At two places in a panelboard an upright insulating board has to be held on the mounting pan, and the same support carries a removable cover and, separately, the fixed frame beneath it, about 25 N in all. With y measured from the board's face, x from the cover's screw and heights from the pan, the cover's M6 screw seats at (0, 12.3) and 184.3 mm up, the frame's at (-37, 12.3) and 179.8 up, and the pan is tapped M6 at (-20.5, 17) and (-53.5, 17). The board's clip holes are at x = -14, 13.3 and 103.3 mm up, in one place and at x = -37, 13.3 and 121.3 up, in the other, where a bare neutral plate and the terminal bar on it, together 63.5 to 130.9 mm up, also begin at y = 28.3 and need 25.4 mm of air to this earthed part; 4,000 a year are wanted, for dry indoor use.

The cover must come off while the frame stays put, so each needs its own seat, and the seats differ by 4.5 mm in height. I split the top of one upright web into two flanges: one 28 mm wide for the cover and a lower one 20 mm wide for the frame. Each holds an M6 clinch nut.

The bracket is laser-cut from 1.9 mm galvanised sheet and bent on the brake. Unpainted zinc earths cover and frame through the pan. The thin web leaves 28.3 - 1.9 = 26.4 mm of air to the neutral plate.

Both foot screws lie under the level of the flanges, so I leave a 13 mm gap between the flanges for one driver and keep the space beyond the lower flange open for the other. The foot has a toe that runs 9 mm past the web to seat the outer screw's head.

The web has all four clip holes, though each place uses two, so that one part serves both.

CAD program (CadQuery, mm):

```python
"""Barrier bracket. Holds the lug barrier upright. Its upper flange takes a face screw of the lug cover, and its lower flange carries the lug wall."""

import cadquery as cq

GA16 = 1.52
GA14 = 1.9
GA12 = 2.66
RELIEF = 0.5  # corner notches reach this far past a bend
M6_CLEAR = 7
CLINCH_M6_HOLE = 8.7
DEAD_Z = 208
DEAD_SEAT = DEAD_Z - GA16
WALL_SCREW_X, WALL_SINK, WALL_SEAT_W = -37, 4.5, 20  # the lug wall's screws stand beside the face screws, sunk below the lug cover
FACE_SCREW_Y = 188.5
DIMPLE_H = GA16
STEP_Z = DEAD_SEAT - DIMPLE_H
PAN_Z = 18
PAN_TOP = PAN_Z + GA12
BARRIER_Y, BOARD_T = 173, 3.2
BRACKET_Y, BRACKET_H = BARRIER_Y + BOARD_T, STEP_Z - PAN_TOP
BRACKET_X, BRACKET_FOOT, TOP_FLANGE = (-54, 14), 27, 25
BRACKET_TOE_X, BRACKET_FOOT_SCREWS = -63, [(-20.5, 17), (-53.5, 17)]  # a driver passes on both sides of the lower flange
CLIP_HOLES = [[(-14, 34), (-14, 124)], [(-37, 34), (-37, 142)]]  # beside each face screw, and above the box's back
CLIP_HOLE = 6.4


def fold(start, end, z, flange, leg, t):
    """Sheet that is bent about x. The flange's outer face lies at z, and the leg rises from it, or hangs if negative."""
    up = 1 if leg > 0 else -1
    return (
        cq.Workplane("YZ", origin=(start, 0, z))
        .moveTo(flange, 0)
        .lineTo(2 * t, 0)
        .tangentArcPoint((0, up * 2 * t), relative=False)
        .lineTo(0, leg)
        .lineTo(t, leg)
        .lineTo(t, up * 2 * t)
        .tangentArcPoint((2 * t, up * t), relative=False)
        .lineTo(flange, up * t)
        .close()
        .extrude(end - start)
    )


def setback(t):
    """From a flange's outer face to the end of its corner notch."""
    return 2 * t + RELIEF


low = BRACKET_H - WALL_SINK
bracket = fold(*BRACKET_X, 0, BRACKET_FOOT, low - setback(GA14), GA14)
toe = (
    cq.Workplane("XY", origin=(BRACKET_TOE_X, setback(GA14), 0))
    .box(BRACKET_X[0] - BRACKET_TOE_X, BRACKET_FOOT - setback(GA14), GA14, centered=False)
)
bracket = bracket.union(toe)

for middle, width, top in ((0, 2 * BRACKET_X[1], BRACKET_H), (WALL_SCREW_X, WALL_SEAT_W, low)):
    seat = fold(middle - width / 2, middle + width / 2, top, TOP_FLANGE, BRACKET_H / 2 - top, GA14)
    screw = (
        cq.Workplane("XY", origin=(middle, FACE_SCREW_Y - BRACKET_Y, top - GA14))
        .circle(CLINCH_M6_HOLE / 2)
        .extrude(GA14)
    )
    bracket = bracket.union(seat).cut(screw)

foot_screws = cq.Workplane("XY").pushPoints(BRACKET_FOOT_SCREWS).circle(M6_CLEAR / 2).extrude(GA14)
clips = (
    cq.Workplane("XZ")
    .pushPoints([(x, z - PAN_TOP) for pair in CLIP_HOLES for x, z in pair])
    .circle(CLIP_HOLE / 2)
    .extrude(-GA14)
)

result = bracket.cut(foot_screws).cut(clips)
```
